Buoyancy blocks fill the space between a round pressure housing and the round skin of an underwater hull. Design the standard side block; 24 are needed a year, for port and starboard alike.

Datum: the hull's axis, y outward, z up.
- Skin: inside radius 166 mm.
- Housing: radius 115 mm, its axis 15 mm above the datum.
- The stretches to be filled are 105, 210 and 315 mm long.
- An M8 tie rod runs through all blocks at y 128, z −60.
- Above, an opening in the skin reaches to y 55; keep clear of it.
- Below, rails and a 28 mm cable lane centred at y 58, z −106 must stay free.
- Blocks go in from the side, after the housing.
- As much lift as possible, at 2,000 m and 20 MPa.

At 20 MPa ordinary foam collapses, so this is syntactic foam: glass microspheres in epoxy, 0.38 g/cm³, rated for 2,000 m. Each litre lifts about 0.65 kg in seawater.

A length of 105 mm divides all three stretches exactly, so one block serves throughout. At the full 105 mm, though, three blocks would fill 315 mm with no play, and any excess would keep the last one out. Each is therefore 104.7 ± 0.2 mm long, so that three leave 0.3 to 1.5 mm. The section is constant, so it is routed from flat stock.

The outside radius is 165 mm and the inside 116, each 1 mm clear of its neighbour. That leaves about 48 mm of foam beside the housing. The block starts at y 58 above, clear of the skin's opening, and at y 72 below, at the edge of the cable lane. It wraps less than half the housing, so it slides in sideways.

The rod's hole is 11 mm for an M8 rod, which allows for blocks that don't quite line up, with 18 mm of foam outside it. Both end faces are flat and alike: turned end for end, a port block becomes a starboard one.

The part in build123d (millimetres):

```python
"""Foam cheek. Drawn in section from the hull's axis: x is the brief's y (outward), y is its z (up), and z runs along the hull."""

from build123d import *

FOAM_R, FOAM_T, FOAM_HOLE, CHEEK_DRAIN = 165, 105, 11, 22
FOAM_PLAY = 0.3  # each block is so much shorter than its share of a stretch, to within 0.2, so that the last one goes in
CHEEK_ROD = (128, -60)
CHEEK_LANES = (58, 72)
BAIL_D = 16
BAIL_R = 32
BAIL_TOP = 345
BAIL_ANGLE = 19
BAIL_LEG = 330
BAIL_Z = BAIL_TOP - BAIL_D / 2 - BAIL_R
BAIL_PIN = Vector(BAIL_R, -BAIL_LEG).rotate(Axis.Z, BAIL_ANGLE) + (0, BAIL_Z)
HOUSING_R = 115
HOUSING_Z = 15


def pierce(d, places):
    with Locations(*places):
        Circle(d / 2, mode=Mode.SUBTRACT)


length = FOAM_T - FOAM_PLAY
lanes = CHEEK_LANES
top = FOAM_R
drained = False

with BuildPart() as block:
    with BuildSketch():
        Circle(FOAM_R)
        Polygon((lanes[0], top), (lanes[0], HOUSING_Z), (lanes[1], 0), (lanes[1], -FOAM_R), (FOAM_R + 1, -FOAM_R), (FOAM_R + 1, top), align=None, mode=Mode.INTERSECT)
        pierce(2 * HOUSING_R + 2, [(0, HOUSING_Z)])
        pierce(FOAM_HOLE, [CHEEK_ROD])
        if drained:
            pierce(CHEEK_DRAIN, [(BAIL_PIN.X, BAIL_PIN.Y)])  # only in blocks beside the lifting gear; not cut here
    extrude(amount=length)

result = block.part
```
